Inner half of a toy car's free-running front wheel. All distances are from the car's mid-plane, outwards along the axle.

The shell's flat side, with the axle's bearing in it, ends at 81.9 mm. The steel axle is 5 mm thick. From 100.5 to its end at 108.5 it is 4 mm and knurled, and that tip must carry the wheel. The outer half of the wheel, a cap with the tread, meets your part at 99.0 on a diameter of 70. Inside its edge is a recess of 67.7 mm diameter, 2.2 deep. It has three bosses for 2.9 mm screws on a radius of 22 mm at 60, 180 and 300 degrees, with tips at 102.5.

The wheel must spin freely with a little end float, carry about 4.5 N, and stay on under a 90 N pull outwards. No screw may show on the wheel's outer face. We need 600,000 a year.

The pull on the axle's tip decides the middle of this hub. A blind bore of 3.95 mm grips the knurled 4 mm over nearly 8 mm, so 90 N gives about 0.9 MPa over 100 mm². The bore's floor, at 108.5, stops the axle. Ahead of the grip the bore opens from 5.1 to 5.5 mm, so the axle finds its way in.

ABS suits a wheel that gets knocked, and moulding makes the whole dish at once with a floor of 2.2 mm. A nose reaches in to 82.4 mm and runs against the shell with 0.5 mm of float, so the rim never rubs.

Three wells take the screws from the inner side, which faces the shell. Ribs of 1.4 mm tie them to the central boss. A rim of 67.4 mm diameter, 2 mm high, enters the cap's recess with 0.15 mm a side and centres it.

CAD program (build123d, mm):

```python
"""Front hub. Its axis is z, which points outwards; z = 0 is the dish's inner face, 88.5 mm from the car's mid-plane, and the nose reaches below it."""

import math
from build123d import *

WALL, THIN, RIB = 2.5, 2, 1.4  # large shells, small shells, ribs
DRAFT, FINE = 1, 0.6  # degrees, on skins and on ribs and bores
CLEAR = 3.3
WELL = 6.6  # counterbore for a screw's head and the driver
BASE_W = 164
AXLE_D = 5
AXLE_TIP = 4
WHEEL_X = 88.5
WHEEL_EDGE = 9
TREAD = (10.5, 20.5)
FRONT_R = 35
BAND_SEAT = 32.3
BAND_KEYS, BAND_KEY_D, END_FLOAT = 12, 2, 0.4  # keys for a rubber band, which this wheel lacks; play of an axle to each side
WHEEL_SCREW_R, WHEEL_SCREW_Z, HUB_DEPTH, HUB_GRIP = 22, 14, 22, 8
AXLE_END = WHEEL_X + HUB_DEPTH - 2
ADD = Mode.ADD
CUT = Mode.SUBTRACT


def tan(degrees):
    return math.tan(math.radians(degrees))


def polar(r, degrees, centre=(0, 0)):
    return centre[0] + r * math.cos(math.radians(degrees)), centre[1] + r * math.sin(math.radians(degrees))


def across(axis, at):
    """The sketch plane square to an axis: its coordinates are (y, z) for X, (x, z) for Y and (x, y) for Z."""
    return {"X": Plane.YZ.offset(at), "Y": Plane.XZ.offset(-at), "Z": Plane.XY.offset(at)}[axis]


def rect(x0, x1, y0, y1, r=0):
    return [(x0, y0, r), (x1, y0, r), (x1, y1, r), (x0, y1, r)]


def placed(corners, at=(0, 0), turn=0):
    return [(*polar(c[1], turn + 90, polar(c[0], turn, at)), *c[2:]) for c in corners]


def corners_of(corners):
    """Each corner of a closed outline with the directions into and out of it, and its radius."""
    points = [Vector(c[0], c[1]) for c in corners]
    for k, p in enumerate(points):
        yield p, (p - points[k - 1]).normalized(), (points[(k + 1) % len(points)] - p).normalized(), corners[k][2] if len(corners[k]) > 2 else 0


def inset(corners, by):
    """An anticlockwise outline moved inward; its radii follow."""
    moved = []
    for p, a, b, r in corners_of(corners):
        q = p + Vector(-a.Y - b.Y, a.X + b.X) * (by / (1 + a.dot(b)))
        moved.append((q.X, q.Y, r and max(r - math.copysign(1, a.cross(b).Z) * by, 0.2)))
    return moved


def outline(corners):
    """A face from corners (x, y) or (x, y, radius)."""
    turns = []
    for p, a, b, r in corners_of(corners):
        half = math.acos(max(-1, min(1, a.dot(b)))) / 2
        reach = r * math.tan(half)
        turns.append((p - a * reach, p + (b - a).normalized() * (r / math.cos(half) - r) if r else None, p + b * reach))
    edges = []
    for (start, middle, end), following in zip(turns, turns[1:] + turns[:1]):
        if middle is not None:
            edges.append(Edge.make_three_point_arc(start, middle, end))
        if (following[0] - end).length > 1e-6:
            edges.append(Edge.make_line(end, following[0]))
    return Face(Wire(edges))


def prism(axis, corners, start, end, draft=DRAFT, mode=ADD):
    """An extrusion along an axis that has its outline at start, and narrows toward end by the draft (widens, if that is negative)."""
    far = inset(corners, abs(end - start) * tan(draft))
    return loft([across(axis, start) * outline(corners), across(axis, end) * outline(far)], ruled=True, mode=mode)


def pins(axis, spots, d, start, end, draft=FINE, mode=ADD):
    """Round bosses or holes along an axis, d across at start and narrowing toward end like a prism."""
    length, made = abs(end - start), []
    far = d / 2 - length * tan(draft)
    for spot in spots:
        a, b = (across(axis, at).from_local_coords(spot) for at in (start, end))
        plane = Plane(a, x_dir=across(axis, 0).x_dir, z_dir=b - a)
        made.append(Solid.make_cone(d / 2, far, length, plane) if draft else Solid.make_cylinder(d / 2, length, plane))
    return add(made, mode=mode)


def holes(axis, spots, d, start, end, draft=0):
    return pins(axis, spots, d, start, end, draft, CUT)


def turned(profile, at=(0, 0), mode=ADD):
    """A profile of corners (r, z) or (r, z, radius), revolved about an upright axis."""
    return revolve(Pos(*at) * (Plane.XZ * outline(profile)), Axis((*at, 0), (0, 0, 1)), mode=mode)


WHEEL_SCREWS = [polar(WHEEL_SCREW_R, 60 + 120 * k) for k in range(3)]
KEYS = [polar(BAND_SEAT, 360 * (k + 0.4) / BAND_KEYS) for k in range(BAND_KEYS)]  # unused here, as this wheel has no band
r = FRONT_R
band = False
nose = WHEEL_X - BASE_W / 2 - END_FLOAT

seam = TREAD[0]
rim = [(BAND_SEAT, seam), (BAND_SEAT - 0.12, TREAD[1]), (BAND_SEAT - 1.7, TREAD[1])] if band else [(r - 1.3, seam), (r - 1.35, seam + 2), (r - 2.4, seam + 2)]
with BuildPart() as hub:
    turned([(0, 0), (r - 0.3, 0, WHEEL_EDGE), (r, seam), *rim, (rim[-1][0] - 0.25, THIN + 0.2, WHEEL_EDGE - 3), (0, THIN + 0.2)])
    if band:
        pins("Z", KEYS, BAND_KEY_D, *TREAD)
    pins("Z", [(0, 0)], AXLE_D + 3.8, HUB_DEPTH, 1, -FINE)
    pins("Z", [(0, 0)], AXLE_D + 5, 0, -nose)
    for k in range(3):
        prism("Z", placed(rect(3.5, WHEEL_SCREW_R - 3.5, -RIB / 2, RIB / 2), turn=60 + 120 * k), WHEEL_SCREW_Z - 3, 1, -FINE)
    pins("Z", WHEEL_SCREWS, WELL + 3.4, WHEEL_SCREW_Z, 1, -FINE)
    holes("Z", WHEEL_SCREWS, WELL, WHEEL_SCREW_Z - WALL, 0, -FINE)
    holes("Z", WHEEL_SCREWS, CLEAR, 0, WHEEL_SCREW_Z)
    bore, grip, end = AXLE_D / 2, AXLE_TIP / 2 - 0.025, AXLE_END - WHEEL_X  # its far end grips the axle's knurl
    turned([(0, -nose), (bore + 0.7, -nose), (bore + 0.25, 0.6 - nose), (bore + 0.05, end - HUB_GRIP - 1), (grip, end - HUB_GRIP + 0.1), (grip, end), (0, end)], mode=CUT)

result = hub.part
```
